A drone's nose camera holds a daylight and a thermal imager that must keep looking the same way after knocks. This is its body; a flat cover closes the back. Sizes in mm from a point on the rear face, midway across and 21 above its foot, y up.

- Daylight lens: M12 × 0.5 at y 9, head 20.5 across. Thermal lens: M14 × 0.5 at y -11, head 19 across. Both shoulders stand 0.3 off a face 16 ahead of the rear face, which leaves room to focus.
- Daylight sensor board: 24 × 16 with 2 mm corners, centred on its lens, its front seated 3 deep. Two M1.6 screws on an 18 circle, 30° from level.
- Thermal core: 15 × 15 with 2 mm corners and 8.5 thick, centred on its lens, its front seated 9.5 deep and bonded there. A heat-conducting pad fills the 1 mm between it and the cover.
- Cover screws: M1.6 at (±14, 13) and (±14, -18.5).
- Two 2 mm leads in 3 mm sleeves leave sideways, level with the lenses. They have plugs on already.
- It must lead heat away. 3,000 a year.

What matters most is that two lens axes, 20 mm apart, stay parallel. One block of 6061-T6, with both threads cut in the same set-up, does that, and it also carries off the heat. A casting would still need every seat and thread machined.

The back is milled first. The board's pocket is 24.3 × 16.3 mm and the core's 15.3 mm square: 0.15 mm of play on each side, with 2 mm corners that a small cutter can reach. A slot 23 mm long and 12 mm wide crosses the core's pocket. Behind the daylight lens a 19.5 mm round room goes deeper, and two lugs left standing in it take the board's screws.

From the front, a 4 mm flange carries the cover screws. Above it only a 23 mm round boss and a 26 × 19 mm one remain, joined by a rounded waist, which saves weight.

Two notches, 3 mm wide and 2.75 mm deep, are open to the rear. The leads are laid in with their plugs on, and the cover squeezes the 3 mm sleeves by 0.25 mm.

The model, in OpenSCAD:

```openscad
// Camera housing. z runs forward from the outside of the 3 mm cover, so the housing's rear face lies at z = 3.

$fn = 96;
eps = 0.01;

SIDES = [-1, 1];
CAM_W = 33;
CAM_FOOT = -21;
CAM_SHOULDER = 15;
CAM_TOP = 22;
CAM_R = 3;
BACK_T = 3;
FLANGE_T = 4;
CAM_FACE = 19;
EO_Y = 9;
EO_BOSS = 23;
EO_THREAD = 12;
IR_Y = -11;
IR_W = 26;
IR_H = 19;
IR_R = 5;
IR_THREAD = 14;
WAIST_R = 5.5;
EO_ROOM = 19.5;
EO_ROOM_TOP = 14;
CORE_W = 15;
CORE_T = 8.5;
SENSOR_W = 24;
SENSOR_H = 16;
SENSOR_SEAT = 6;
// two M1.6 hold the board on its seat
SENSOR_PCD = 18;
SENSOR_TURN = 30;
SENSOR_LUG = 4.4;
SENSOR_THREAD = 3.8;
POCKET_PLAY = 0.15;
POCKET_R = 2;
CAM_SCREWS = [for (y = [-18.5, 13], s = SIDES) [s * 14, y]];
// notches in the housing's rim, closed by the cover
LEAD_YS = [EO_Y, IR_Y];
CABLE_WAY = 3;
CABLE_DEPTH = 2.75;
CORE_PAD = [12, 12, 1];

function polar(r, angle) = [r * cos(angle), r * sin(angle)];

SENSOR_SCREWS = [for (k = [0, 1]) polar(SENSOR_PCD / 2, SENSOR_TURN + 180 * k)];

module rounded_rectangle(w, h, r) {
    offset(r = r)
        square([w - 2 * r, h - 2 * r], center = true);
}

module camera_outline() {
    rise = CAM_TOP - CAM_SHOULDER;
    arc_r = (pow(CAM_W / 2, 2) + pow(rise, 2)) / (2 * rise);
    half_angle = asin(CAM_W / 2 / arc_r);
    steps = 48;
    offset(r = CAM_R) offset(delta = -CAM_R)
        polygon(concat(
            [[-CAM_W / 2, CAM_FOOT], [CAM_W / 2, CAM_FOOT]],
            [for (i = [0 : steps])
                [0, CAM_TOP - arc_r] + polar(arc_r, 90 - half_angle + 2 * half_angle * i / steps)]
        ));
}

// The round daylight boss and the rectangular thermal boss, with a waist between them.
module camera_barrels() {
    offset(r = -WAIST_R) offset(delta = WAIST_R) {
        translate([0, EO_Y]) circle(d = EO_BOSS);
        translate([0, IR_Y]) rounded_rectangle(IR_W, IR_H, IR_R);
    }
}

module sensor_pocket() {
    translate([0, EO_Y])
        rounded_rectangle(SENSOR_W + 2 * POCKET_PLAY, SENSOR_H + 2 * POCKET_PLAY, POCKET_R);
}

// Behind the daylight lens, with two lugs for the sensor board's screws
module lens_room() {
    translate([0, EO_Y])
        offset(r = POCKET_R) offset(delta = -POCKET_R)
            difference() {
                circle(d = EO_ROOM);
                for (p = SENSOR_SCREWS)
                    translate(p) circle(d = SENSOR_LUG);
            }
}

module core_pocket() {
    translate([0, IR_Y]) {
        rounded_rectangle(CORE_W + 2 * POCKET_PLAY, CORE_W + 2 * POCKET_PLAY, POCKET_R);
        rounded_rectangle(IR_W - 3, 12, POCKET_R);
    }
}

// A pocket from the rear face up to z = top
module pocket(top) {
    translate([0, 0, BACK_T - eps])
        linear_extrude(top - BACK_T + eps) children();
}

CORE_SEAT = BACK_T + CORE_PAD[2] + CORE_T;

module housing() {
    difference() {
        translate([0, 0, BACK_T]) {
            linear_extrude(FLANGE_T) camera_outline();
            linear_extrude(CAM_FACE - BACK_T) camera_barrels();
        }

        pocket(SENSOR_SEAT) sensor_pocket();
        pocket(EO_ROOM_TOP) lens_room();
        pocket(CORE_SEAT) core_pocket();

        for (p = SENSOR_SCREWS)
            translate([p[0], EO_Y + p[1], SENSOR_SEAT - eps]) {
                cylinder(r = 0.8, h = SENSOR_THREAD + eps);
                cylinder(r = 0.625, h = SENSOR_THREAD + 1 + eps);
            }

        for (hole = [[EO_Y, EO_THREAD], [IR_Y, IR_THREAD]])
            translate([0, hole[0], 0])
                cylinder(d = hole[1], h = CAM_FACE + eps);

        for (p = CAM_SCREWS)
            translate(p)
                cylinder(r = 0.8, h = BACK_T + FLANGE_T + eps);

        // the leads are laid in with their plugs on
        for (y = LEAD_YS)
            translate([CORE_W / 2, y - CABLE_WAY / 2, BACK_T - eps])
                cube([CAM_W, CABLE_WAY, CABLE_DEPTH + eps]);
    }
}

housing();
```
